The crosshead turns a connecting rod's push into straight motion inside a prosthetic knee. Datum: the slide's axis, at the shoulders of two push rods.

- The 8 mm push rods stand 20 mm left and right of the axis. Each ends in an M5 stud 14 mm long, which takes a dome nut with 6 mm of thread.
- The connecting rod is 8 mm thick, with a 6 mm pin 16 mm above the datum. The knee head leaves 27 mm of width round it.
- Dry slide strips lie 26 to 31 mm from centre on both sides, in front and behind, with their faces 16.2 mm apart.
- Webs stand 31 mm from centre.
- Worst load at the pin: 6.4 kN down and 2.5 kN fore and aft together.
- Stroke 31 mm. Outdoor use.
- 100 pieces a year, as light as the load allows.

This is a short beam on two supports, loaded in two directions. The strips allow 16 mm of depth, with 0.1 mm of play on each side. The studs allow 9 mm of height and still put 5 mm of thread into the nuts.

The clevis cheeks stand 7.1 mm from centre. Downward bending is 3.2 kN × 12.9 mm = 41 N·m, or 191 MPa. Sideways it is 1.25 kN × 21.4 mm = 27 N·m, or 70 MPa. The corner sees 260 MPa, so 7075-T6 has a factor near two; 6082 would have none.

The ends rise to 12 mm over their last 4 mm, which brings the sliding faces nearer to the pin's height. Each bears 1.25 kN on about 48 mm², or 26 MPa on average. The pin still stands 4 mm above their upper edge, so the pressure is highest there, and the thrust tips the crosshead. The push rods hold it by bending: 2.5 kN × 4 to 10 mm is 10 to 25 N·m, or at most 310 MPa in each 8 mm rod, with its 3.2 kN of push. The beam is 61 mm long and clears the webs by 0.5 mm.

The weak spot is the joint on top of each rod. The M5 stud can't take 12.5 N·m alone, which would be 2000 MPa in its core, so the rod's shoulder must. It bears on a ring of only 5.5 to 7.4 mm, with 350 to 630 MPa at the edge even before the nut is tightened, and 7075-T6 yields near 500. So the part as drawn may give way there under the worst load. A hardened steel washer, 10 mm across and 1 mm thick, must be let in flush under each shoulder. It spreads the load to about 9.4 mm. With the 6 kN of clamping that keeps the joint shut, the aluminium then sees at most 380 MPa.

The clevis is 20 mm wide with a slot of 8.4. The pin is pressed into both cheeks. All this is milled from above and below, then on end for the clevis and its pin hole.

The model, in CadQuery:

```python
"""Crosshead."""

import math
import cadquery as cq

FORK_GAP = 8.4
PIN_D = 6
EYE_R = 6.5
CROSSHEAD_T, CROSSHEAD_W, CLEVIS_W, CLEVIS_H = 9, 16, 20, 16
SLIPPER_X, SLIPPER_W, SLIPPER_H = 30.5, 4, 12  # the crosshead's ends pass the rod's side thrust to the front rails when it pushes, and to the rear ones when it pulls
ROD_X = 20
STUD_D = 5
LEAD_IN = 0.3
PRESS = 0.02
CLEAR = {3: 3.4, 4: 4.5, 5: 5.5, 6: 6.6}
SIDES = (1, -1)
LOW = (True, True, False)
RODS = [(side * ROD_X, 0) for side in SIDES]


def tangent(a, ra, b, rb):
    """The ends of the line that touches two circles, on the right as one looks from a to b."""
    angle = math.atan2(b[1] - a[1], b[0] - a[0]) - math.acos((ra - rb) / math.dist(a, b))
    return [(p[0] + r * math.cos(angle), p[1] + r * math.sin(angle)) for p, r in ((a, ra), (b, rb))]


pin = (0, CLEVIS_H)
half = CROSSHEAD_W / 2
shoulder, flank = tangent((half, SLIPPER_H), 0, pin, EYE_R)

body = (
    cq.Workplane("XY")
    .rect(2 * SLIPPER_X, CROSSHEAD_W)
    .pushPoints(RODS)
    .circle(CLEAR[STUD_D] / 2)
    .extrude(CROSSHEAD_T)
)
slippers = (
    cq.Workplane("XY")
    .pushPoints([(side * (SLIPPER_X - SLIPPER_W / 2), 0) for side in SIDES])
    .box(SLIPPER_W, CROSSHEAD_W, SLIPPER_H, centered=LOW)
)
clevis = (
    cq.Workplane("YZ")
    .moveTo(half, CROSSHEAD_T)
    .lineTo(*shoulder)
    .lineTo(*flank)
    .threePointArc((0, CLEVIS_H + EYE_R), (-flank[0], flank[1]))
    .lineTo(-shoulder[0], shoulder[1])
    .lineTo(-half, CROSSHEAD_T)
    .close()
    .moveTo(*pin)
    .circle((PIN_D - PRESS) / 2)
    .extrude(CLEVIS_W / 2, both=True)
    .faces(">X")
    .edges("%CIRCLE")
    .edges(cq.selectors.RadiusNthSelector(0))
    .chamfer(LEAD_IN)
)
fork = (
    cq.Workplane("XY", origin=(0, 0, CROSSHEAD_T))
    .box(FORK_GAP, 2 * CROSSHEAD_W, 2 * CLEVIS_H, centered=LOW)
)

result = body.union(slippers).union(clevis).cut(fork)
```
